On a sorting conveyor, a cylinder pushes discs (30 across, 16 high) sideways off the belt into a chute. A pair of cheeks stands at each chute's mouth and guides discs that arrive off centre.

- Each cheek is held by one upright M5 × 25 cap screw, which also clamps the chute and the belt bed. The screws of a pair are 70 apart.
- The cheek stands on the chute's flange, level with the belt's top. The flange is 20 deep in the direction of the push.
- Bed and flange are 7 thick together; the screw needs at least 5 mm below them for its nut.
- The gap must narrow to 50, inside the chute's walls.
- Pusher force is 39 N. Discs must not be scratched or caught.
- Six per conveyor, 1,200 a year.

Discs slide along this part, so I make it of acetal: slippery and softer than the aluminium discs. It is milled from bar.

The block is 20 × 20 in plan. Toward the belt its flanks draw in by 5 mm over a length of 14, about 20°. A pair therefore opens from 50 mm to some 60 at the mouth, and a stray disc is turned inward instead of being stopped. Both flanks slope, so the same piece serves left and right. The upright edges are rounded to 2 mm, which leaves nothing to catch a disc.

At 19 high it stands 3 above a disc. The screw head sinks into a 9 mm counterbore 6 deep, leaving 13 mm of acetal under the head. With 7 of bed and flange, 5 mm of the screw is left for the nut. The thinnest wall beside the counterbore is 3.6 mm.

The model, in FreeCAD:

```python
"""Chute cheek."""

import FreeCAD as App
import Part
from FreeCAD import Vector

CLEAR = {2.5: 2.9, 3: 3.4, 4: 4.5, 5: 5.5, 6: 6.6, 10: 10.5}
SINK = {4: 8, 5: 9, 6: 10.5}
CHEEK = 20
CHEEK_H = 19
CHEEK_SINK = 6
CHEEK_LEAD = (5, 14)  # their flanks funnel a part in

half = [(CHEEK / 2 - CHEEK_LEAD[0], -CHEEK / 2), (CHEEK / 2, CHEEK_LEAD[1] - CHEEK / 2), (CHEEK / 2, CHEEK / 2)]
points = [Vector(x, y, 0) for x, y in half + [(-x, y) for x, y in half[::-1]]]
cheek = Part.Face(Part.makePolygon(points + points[:1])).extrude(Vector(0, 0, CHEEK_H))
cheek = cheek.makeFillet(2, [e for e in cheek.Edges if e.BoundBox.ZLength > CHEEK_H / 2])
cheek = cheek.cut(Part.makeCylinder(CLEAR[5] / 2, CHEEK_H + 2, Vector(0, 0, -1)))
cheek = cheek.cut(Part.makeCylinder(SINK[5] / 2, CHEEK_SINK + 1, Vector(0, 0, CHEEK_H - CHEEK_SINK)))

result = cheek
Part.show(result)
```
